Behind a service hatch in a robot's elbow lie cable plugs that must stay free of dust and splash water (IP54), with oil and grease about. The seal goes between a milled aluminium face, about 203 by 141 mm round an opening of 160 by 98 mm with 10 mm corners, and a flat cover of 3 mm aluminium sheet, 200 by 138 mm with 20 mm corners. From the opening's centre, six M5 screws stand at 0 and ±88 mm along its length and ±59 mm across; the hatch is opened for service, and 400 robots are built a year.

A flat ring of closed-cell NBR sponge answers this: it withstands oil and grease, and a steel-rule die cuts outline, window and holes in one stroke.

Solid NBR 1.5 mm thick, squeezed by a fifth to 1.2 mm, would not seal: it takes about 1 MPa even if the rubber slides freely on both faces, and far more if it grips them. That 1 MPa alone, or 20 N on each millimetre of the band's length, would bow the cover by some 5 mm between the corner screws, 118 mm apart (reckoned as a strip 60 mm wide, free to turn at its ends). The cover would lift there and leave the rubber all but unpressed. So the sheet is soft closed-cell sponge, 3 mm thick, and the screws are turned until the cover stands 2 mm off the face. This takes about 0.07 MPa and bows the cover by 0.4 mm, so that the sponge is still squeezed by a fifth midway between the screws; M5x12 screws then hold in 7 mm of thread. The sponge pulls on each with only some 130 N, too little to keep it from shaking loose, so they need thread locker, renewed each time the hatch is opened. The outline follows the cover, 200 by 138 mm with 20 mm corners, so no rubber shows beyond it. The window follows the opening, so none hangs inside where plugs are handled. That leaves a band 20 mm wide.

The screws pass through the band in 5.5 mm holes, which keep the gasket from slipping out. The narrowest rubber beside a hole is 4.4 mm, toward the rounded outer corners.

The part in CadQuery (millimetres):

```python
"""Hatch gasket, drawn where it sits in the elbow: the opening's centre is at x = 144, z = 181, its length runs along x, and the milled face is at y = 92, looking to +y."""

import cadquery as cq

GASKET_T = 3  # soft sponge, drawn free; the cover squeezes it to 2
CLEAR = {3: 3.4, 4: 4.5, 5: 5.5, 6: 6.6, 8: 9, 10: 11, 12: 13.5, 16: 17.5}
U_SEAT_Y = -92

HATCH = (200, 138)  # length along x, width along z
HATCH_CENTRE = (144, 181)
HATCH_SCREWS = [(x, z) for x in (56, 144, 232) for z in (122, 240)]
RIM = 20

plane = cq.Workplane("XZ", origin=(0, GASKET_T - U_SEAT_Y, 0))

opening = (
    plane.center(*HATCH_CENTRE)
    .rect(HATCH[0] - 2 * RIM, HATCH[1] - 2 * RIM)
    .extrude(GASKET_T)
    .edges("|Y")
    .fillet(10)
)
screw_holes = plane.pushPoints(HATCH_SCREWS).circle(CLEAR[5] / 2).extrude(GASKET_T)

result = (
    plane.center(*HATCH_CENTRE)
    .rect(*HATCH)
    .extrude(GASKET_T)
    .edges("|Y")
    .fillet(20)
    .cut(opening)
    .cut(screw_holes)
)
```
